A toy robot stands on two hollow pods, each split upright. Design the left pod's half that faces the body. Datum: x outward from the split, y back from the pod's middle, z up from the floor; all mm.

Outer half: its edge runs through (y, z) ±50, 4.2; ±60.5, 17; ±64.2, 33; ±35.5, 69.5. Screw bosses end at x 2, at (38, 53.6), (47, 22.6), (-21, 55), (-28, 22.6). Its ribbed mock track, 11.5 wide and 3 above the floor, continues on your half. Above z 26 its edge is rebated from inside for a lip on yours: 1.4 deep, leaving the outer 0.94 of its wall.

Body: a 2 mm wall, outer face at x -15, closes from front and rear round a 25.1 square opening centred on (7, 47.9).

Drive: a gearbox rests at x 0, with 2.6 screws at (1.9, 28.8) and (26.1, 42.8). Its motor, 20.1 across, fills x 0 to -25 on the opening's centre, with its rear bearing and tags reaching -28. The wheel is 30 by 6, centred at x -4.5, y 26, z 15, and carries 3.6 N.

Yearly: 100,000.

This half has to hang the pod on the body and hold the drive. I mould it in ABS with a 2 mm rim and a 1.7 mm face, drawn sideways.

A hollow spigot, 25 mm square, fills the body's opening and also houses the motor. Its floor lies 0.1 mm behind the can, with a slot for the rear bearing and the tags. The wheel's 3.6 N acts 19 mm behind the spigot's centre. That twist of 68 mN m puts only about 3 N on the square's sides.

Two tongues, 16 mm wide, stand 2.8 mm above and below the spigot, just behind the body's wall. When the body closes, they lock the pod without screws. Windows in the face let the mould reach behind them.

Bosses for the gearbox end at x 0. Four sunk tubes bring the pod's own screws in from the hidden side, so the outer face stays clean. The wheel's slot leaves at least 1 mm round the tyre.

The model, in build123d:

```python
"""Left pod inner."""

from functools import cache
from math import acos, copysign, cos, radians, sin, sqrt, tan
from build123d import *

WALL, THIN = 2.0, 1.6  # the pod's rim; the spigot's sides and the tongues
DRAFT, RIB_DRAFT = 1.0, 0.6
LIP = (1.02, 1.94)
LIP_H = 1.2
BIG = dict(d=2.6, length=8, head=4.9, high=2.2, pilot=2.0, hole=2.8, boss=5.2)  # tapping screw 2.6 x 8
SEAT = 1.6  # plastic under a screw's head
POD_X, POD_IN, POD_OUT, POD_FACE = 45.5, -14.9, 15, 1.7
POD = [(50, 4.2, 8), (60.5, 17, 14), (64.2, 33, 6), (35.5, 69.5, 4)]
TREAD = [(0, 3), (54, 3), (62.5, 10), (62.8, 25)]
TREAD_HALF, RIB_PITCH, RIB_H = 11.5, 3, 0.6
POD_SCREWS, POD_JOINT = [(38, 53.6), (47, 22.6), (-21, 55), (-28, 22.6)], 2
SPIGOT, SPIGOT_END, SPIGOT_HOOK = 12.5, -26.6, 2.8  # holds the pod in the base and the motor in the pod
MODULE = 0.5
STAGES = [(8, 32), (10, 30), (10, 26), (10, 26)]
WHEEL_D = 30
WHEEL_W = 6
WHEEL_X = 41
AXLE_Y = 26
TRAIN_LEAN = 30
TRAIN = [sum(MODULE * (a + b) / 2 for a, b in STAGES[k:]) for k in range(5)]  # from the axle: motor, three clusters, axle
CASE_EARS = [(24, 14), (24, -14)]
MOTOR_BOSS = 6.1
MOTOR_TAG = 6.6


def lean(height, angle=DRAFT):
    return abs(height) * tan(radians(angle))


def level(axis, h):
    """The sketch plane square to an axis: (y, z) along x, (x, z) along y, (x, y) along z."""
    return {"x": Plane.YZ.offset(h), "y": Plane.XZ.offset(-h), "z": Plane.XY.offset(h)}[axis]


def both(half):
    """An outline that is alike on both sides, from its right half."""
    return [*half, *[(-u, v, r) for u, v, r in reversed(half) if u]]


def rect(u0, u1, v0, v1, r=0):
    return [(u0, v0, r), (u1, v0, r), (u1, v1, r), (u0, v1, r)]


def outline(corners, inset=0):
    """A polygon of (u, v, corner radius), drawn in by inset."""
    points = [Vector(u, v) for u, v, _ in corners]
    turn = copysign(1, sum(a.cross(b).Z for a, b in zip(points, points[1:] + points[:1])))
    bends = []
    for k, (point, (_, _, r)) in enumerate(zip(points, corners)):
        a, b = (point - points[k - 1]).normalized(), (points[(k + 1) % len(points)] - point).normalized()
        point += Vector(-a.Y - b.Y, a.X + b.X) * (turn * inset / (1 + a.dot(b)))
        r = r and max(r - inset * copysign(1, turn * a.cross(b).Z), 0.3)
        half = acos(a.dot(b)) / 2
        bends.append((point - a * r * tan(half), r and point + (b - a).normalized() * r * (1 / cos(half) - 1), point + b * r * tan(half)))
    edges = []
    for (start, middle, end), following in zip(bends, bends[1:] + bends[:1]):
        if start != end:
            edges.append(Edge.make_three_point_arc(start, middle, end))
        edges.append(Edge.make_line(end, following[0]))
    return Face(Wire(edges))


def lofted(axis, sections, ruled=True):
    """A solid through (height, flat face) sections."""
    return Solid.make_loft([level(axis, h) * face.outer_wire() for h, face in sections], ruled)


def prism(corners, axis, *steps):
    """An outline carried along an axis through (height, inset) steps."""
    return lofted(axis, [(h, outline(corners, inset)) for h, inset in steps])


def rib(corners, axis, root, tip, angle=RIB_DRAFT):
    """An outline that has its size at the tip and thickens toward the root."""
    return prism(corners, axis, (root, -lean(tip - root, angle)), (tip, 0))


def slab(corners, axis, h0, h1):
    return Solid.extrude(level(axis, h0) * outline(corners), level(axis, h1).origin - level(axis, h0).origin)


def block(x0, x1, y0, y1, z0, z1):
    return slab(rect(x0, x1, y0, y1), "z", z0, z1)


def rod(axis, at, h0, h1, d, angle=0):
    """A cylinder from h0 to h1; with an angle it has its diameter at h1 and widens toward h0."""
    start, end = level(axis, h0).from_local_coords(at), level(axis, h1).from_local_coords(at)
    plane = Plane(start, z_dir=end - start)
    if angle:
        return Solid.make_cone(d / 2 + copysign(lean(h1 - h0, angle), angle), d / 2, abs(h1 - h0), plane)
    return Solid.make_cylinder(d / 2, abs(h1 - h0), plane)


def turned(profile, axis="z", at=(0, 0)):
    """A profile of (radius, height, corner radius) revolved about an axis."""
    origin, way = level(axis, 0).from_local_coords(at), Vector(*(float(axis == k) for k in "xyz"))
    across = Vector(0, 0, 1) if axis != "z" else Vector(1, 0, 0)
    return Solid.revolve(Plane(origin, across, across.cross(way)) * outline([(*p, 0)[:3] for p in profile]), 360, Axis(origin, way))


def cut(*shapes):
    add(shapes, mode=Mode.SUBTRACT)


def grow(*shapes, within=None):
    """Adds bosses and ribs, each trimmed to a skin if one is given."""
    add([shape & within if within else shape for shape in shapes])


def band(face_at, axis, h0, h1, outer, inner):
    """The strip between two insets of an outline."""
    ring = Face(face_at(outer).outer_wire(), [face_at(inner).outer_wire()])
    return Solid.extrude(level(axis, h0) * ring, level(axis, h1).origin - level(axis, h0).origin)


def lip(face_at, axis, toward):
    return band(face_at, axis, 0, toward * LIP_H, *LIP)


def boss(axis, at, root, joint, screw=BIG):
    return rod(axis, at, root, joint, screw["boss"], RIB_DRAFT)


def pilot(axis, at, floor, joint, screw=BIG):
    """The cored hole that a tapping screw cuts into, with its lead-in."""
    way, r = copysign(1, floor - joint), screw["pilot"] / 2 + 0.02
    return turned([(0, joint), (r + 0.3, joint), (r, joint + way * 0.3), (r - lean(floor - joint, RIB_DRAFT), floor), (0, floor)], axis, at)


def well(axis, at, mouth, joint, screw=BIG):
    """The tube in which a screw's head sinks to the joint."""
    return rod(axis, at, mouth, joint, screw["head"] + 2.4, RIB_DRAFT)


def well_bore(axis, at, mouth, joint, screw=BIG):
    return rod(axis, at, mouth, joint + copysign(SEAT, mouth - joint), screw["head"] + 0.3, RIB_DRAFT)


def clearance(axis, at, h0, h1, screw=BIG):
    return rod(axis, at, h0, h1, screw["hole"])


MOTOR_AT = (AXLE_Y - TRAIN[0] * sin(radians(TRAIN_LEAN)), WHEEL_D / 2 + TRAIN[0] * cos(radians(TRAIN_LEAN)))
SPIGOT_SQUARE = rect(MOTOR_AT[0] - SPIGOT, MOTOR_AT[0] + SPIGOT, MOTOR_AT[1] - SPIGOT, MOTOR_AT[1] + SPIGOT, 2)


def pod_seam(inset):
    return outline(both(POD), inset)


@cache
def tread_outline(ribbed):
    """The track band's lower edge, closed inside the pod."""
    with BuildLine() as path:
        FilletPolyline(*TREAD, radius=9)
    line, points = path.wire(), []
    if not ribbed:
        return both([(*TREAD[1], 9), (*TREAD[2], 9), (*TREAD[3], 0), (TREAD[3][0] - 8, TREAD[3][1] + 4, 0)])
    for k in range(int(line.length / RIB_PITCH)):
        for along, out in ((0, -0.2), (0.5, RIB_H + 0.2)):
            at = (k + along) * RIB_PITCH / line.length
            way = line.tangent_at(at)
            points.append(line.position_at(at) + Vector(way.Y, -way.X) * out)
    return both([*((round(p.X, 4), p.Y, 0.9) for p in points[:-1]), (points[-1].X, points[-1].Y, 0), (TREAD[3][0] - 8, TREAD[3][1] + 4, 0)])


@cache
def pod_skin(side, inset=0):
    end = (POD_OUT if side > 0 else POD_IN) - side * inset * POD_FACE / WALL
    with BuildPart() as skin:
        add(prism(both(POD), "x", (0, inset), (end, inset + lean(end))))
        fillet(skin.faces().sort_by(Axis.X)[-1 if side > 0 else 0].edges(), 2.6 - inset)
    return skin.part


def tread(side, inset=0):
    end = side * (TREAD_HALF - inset)
    return prism(tread_outline(not inset), "x", (0, inset), (end, inset + lean(end, 0.7)))


def case_points(points):
    """(along the gear train, across it) as (y, z) in the pod."""
    a = radians(TRAIN_LEAN)
    return [(AXLE_Y - u * sin(a) - v * cos(a), WHEEL_D / 2 + u * cos(a) - v * sin(a)) for u, v in points]


def spigot(inset=0):
    return prism(SPIGOT_SQUARE, "x", (POD_IN + (WALL + 1 if inset else 1), inset),
                 (SPIGOT_END + min(inset, 1.5), inset + lean(SPIGOT_END - POD_IN, RIB_DRAFT)))


HOOK_X = POD_IN - WALL - 0.35  # the face of the hooks that lie inside the base's wall


def spigot_windows():
    y, z = MOTOR_AT
    return [prism(rect(y - 8.2, y + 8.2, z + s * (SPIGOT - 0.2), z + s * (SPIGOT + SPIGOT_HOOK + 0.2)), "x", (HOOK_X, 0),
                  (POD_IN + WALL + 0.5, -0.1)) for s in (1, -1)]


def wheel_slot():
    reach = sqrt((WHEEL_D / 2 + 1) ** 2 - (WHEEL_D / 2 - 6.6) ** 2)
    return rib(rect(AXLE_Y - reach, AXLE_Y + reach, -1, 6.7), "x", 2, WHEEL_X - POD_X - WHEEL_W / 2 - 1)


@cache
def make_left_pod_inner():
    y, z = MOTOR_AT
    with BuildPart() as part:
        add(pod_skin(-1))
        grow(tread(-1), spigot(), block(HOOK_X - THIN, HOOK_X, y - 8, y + 8, z - SPIGOT - SPIGOT_HOOK, z + SPIGOT + SPIGOT_HOOK))
        cut(pod_skin(-1, WALL), tread(-1, WALL), spigot(THIN), *spigot_windows(), wheel_slot())
        grow(lip(pod_seam, "x", 1) & block(-2, 3, -70, 70, 26.5, 75))
        with BuildSketch(level("x", SPIGOT_END - 1)):  # for the motor's rear bearing and tags
            with Locations(MOTOR_AT):
                SlotOverall(2 * MOTOR_TAG + 4.4, MOTOR_BOSS + 1, rotation=TRAIN_LEAN)
        extrude(amount=3, mode=Mode.SUBTRACT)
        for at in case_points(CASE_EARS):
            grow(boss("x", at, POD_IN + 1, 0))
            cut(pilot("x", at, POD_IN + WALL, 0))
        for at in POD_SCREWS:
            grow(well("x", at, POD_IN + 1, POD_JOINT))
            cut(well_bore("x", at, POD_IN - 1, POD_JOINT), clearance("x", at, POD_JOINT - 2, POD_JOINT))
    return part.part


result = make_left_pod_inner()
```
